On a washing drone, cables run from a wet side rail into a sealed electronics bay through a slot in the wall between them. This part closes the slot round the cables.

- The slot is open at the top, 56 mm high and 19 mm wide at its sill; each side leans out 1°. The wall is 2.4 mm thick at the rim and 3.6 mm at the sill.
- Three cables cross on the slot's centre line: a 3 mm bundle, also in a sleeve, 10 mm above the sill, a 1.8 mm coax at 26 mm and a 10 mm sleeve at 41 mm.
- A cover gasket presses down on the rim and on this part's top, which must be level with it.
- The bay is to reach IP65 against spray and detergent.
- It must go on and come off with the cables laid and their plugs fitted.
- 1,000 a year.

The slot already tapers, so I make the seal a soft wedge that the cover's gasket keeps down. It is pressed in EPDM, which stands water and detergent. The wedge is 0.5 mm larger than the slot at both sides and at the sill, and 2.4 mm thick like the wall's rim.

On the bay side a lip, 2.5 mm thick, reaches 2.5 mm past the slot all round except at the top. It covers the joint.

Each bore is 0.9 of its cable: 2.7, 1.6 and 9.0 mm, so the rubber grips. The bores run through wedge and lip, 4.9 mm in all. After moulding, a knife cut from the edge to each bore lets the seal go over laid cables. The slot's squeeze alone does not surely shut the cuts again: it does not reach the lip, and each cable, larger than its bore, pries its cut open. So the seal is set in non-setting sealant, which is also worked into the cuts. It still pulls out again. Sealant round a sleeve doesn't stop water that runs inside it, so both sleeves must be potted at their ends.

CAD program (CadQuery, mm):

```python
"""Right dam seal. The dam is the wall with the slot. Y is up, with the slot's sill at 40; Z points into the bay, from the wall's face at the rim."""

from math import radians, tan
import cadquery as cq

DRAFT = 1
DECK = 96
DAM_Y = (-103.6, -101.2)
DAM_SLOT_W = 19
DAM_SILL = 40
DAM_SEAL_LIP, DAM_SEAL_TIGHT = 2.5, 0.5
LANES = {"low": 50, "coax": 66, "arm": 81}  # heights of the cables in a rail
ARM_BUNDLE_D = 10
COAX_D = 1.8
SIGNAL_BUNDLE_D = 3
CABLE_GRIP = 0.9


def lean(length, angle=DRAFT):
    return length * tan(radians(angle))


def dam_slot(x, more=0):
    """The tapered slot of a rail's dam, seen along the rail."""
    sill = DAM_SLOT_W / 2 + more
    rim = sill + lean(DECK - DAM_SILL)
    return [(x - sill, DAM_SILL - more), (x + sill, DAM_SILL - more), (x + rim, DECK), (x - rim, DECK)]


low_cables = [(LANES["low"], SIGNAL_BUNDLE_D)]

fore, aft = DAM_Y
plug = cq.Workplane("XY").polyline(dam_slot(0, DAM_SEAL_TIGHT)).close().extrude(fore - aft)
lip = cq.Workplane("XY").polyline(dam_slot(0, DAM_SEAL_LIP)).close().extrude(DAM_SEAL_LIP)
part = plug.union(lip)
for z, d in (*low_cables, (LANES["coax"], COAX_D), (LANES["arm"], ARM_BUNDLE_D)):
    part = part.faces(">Z").workplane(origin=(0, 0, 0)).pushPoints([(0, z)]).hole(CABLE_GRIP * d)

result = part
```
